Visitors speak towards a small microphone, 9.7 mm across and 5 mm thick, in the upper front edge of a robot's body, and this visible fitting holds it there. It goes into a 30 mm hole in a 2.6 mm plastic cover; the hole is bored along the fitting's axis through an edge rounded to a 40 mm radius, so its lowest rim lies 9 mm deeper than its highest. The lead leaves to the rear, fingers must not reach the microphone, and 20 a year are needed for dry rooms.

Everything here is round and in plain view, so I turn it from 6061-T6 and polish it.

The cover falls away under the flange, and that sets the length. From the highest rim to the inside of the skin at the lowest rim is about 12 mm. A shank 14 mm long still fills the hole there, and gives the glue a seat all round. It is 29.8 mm across, with 0.1 mm for glue on each side. The flange is 38 mm across, covers the rim by 4 mm and has a chamfered edge.

The microphone slips into a 9.8 mm pocket from behind and rests on a shoulder, so its lead runs straight back. Sound reaches it through a 3 mm hole 10 mm long, too narrow for a finger. The face is dished by 3 mm round that hole.

The part in OpenSCAD (millimetres):

```openscad
// Deck fitting. Dished ring round the front microphone; its face is at z = 0.

$fn = 96;

FITTING_D = 38;
FITTING_HOLE = 30;
LEAD = 0.5;  // lead-in chamfer
MIC_D = 9.7;
MIC_H = 5;

r = FITTING_D / 2;
shank = FITTING_HOLE / 2 - 0.1;

rotate_extrude()
    polygon([
        [1.5, -3],
        [r - 8, -3],
        [r - 5, 0],
        [r - 1.5, 0],
        [r, -1.5],
        [r, -4],
        [shank, -4],
        [shank, -17.5],
        [shank - LEAD, -18],
        [MIC_D / 2 + 0.05, -18],
        [MIC_D / 2 + 0.05, MIC_H - 18],
        [1.5, MIC_H - 18]
    ]);
```
